Two plastic trolley wheels need a common fixed axle. Measured from the middle, the carrier's walls hold it up to 182.7 mm on each side, and the wheel hubs run on it from 183 to 212 mm; walls and hubs will be bored to suit. A clip must keep each wheel on from outside, in a recess that is free to 221 mm. Tipped back, the trolley and its load put their whole 144 N on the two wheels, whose tread middles are at 204 mm. Chlorinated and salt water drip on it, and it is stored outdoors. The year's need is 20,000.

Each wheel carries 72 N, 21 mm outside its wall. On a 12 mm bar that is 1.5 Nm and 9 MPa, so strength does not decide. Stiffness and wear do: an 8 mm bar would bend five times as much and press harder on the plastic hubs.

Salt water rules out plated steel, so I take bright 316 stainless bar. Only the ends are turned, each in one collet holding: face, 1 mm chamfer and groove. The grooves are 9 mm across and 1.3 mm wide, for standard E-clips of size 9, which suit shafts of 10 to 14 mm. They start at 212.1 mm, just outside the hubs, where the bar carries no bending. The overall length is 432 mm, which stays inside both recesses.

The model, in CadQuery:

```python
"""Caddy axle."""

import cadquery as cq

AXLE_D = 12
TYRE_X = 183
TYRE_W = 42


def axle_groove():
    """Where the E-clips sit, in the hub's recess."""
    return TYRE_X + TYRE_W - 13 + 0.1


def axle_profile():
    r, groove, end = AXLE_D / 2, axle_groove(), axle_groove() + 4
    return [(r, groove), (4.5, groove), (4.5, groove + 1.3), (r, groove + 1.3), (r, end - 1), (r - 1, end)]


def make_caddy_axle():
    half = axle_profile()
    end = half[-1][1]
    return (
        cq.Workplane("XZ")
        .polyline([*half, (0, end), (0, -end), *((r, -z) for r, z in reversed(half))])
        .close()
        .revolve(360, (0, 0, 0), (0, 1, 0))
    )


result = make_caddy_axle()
```
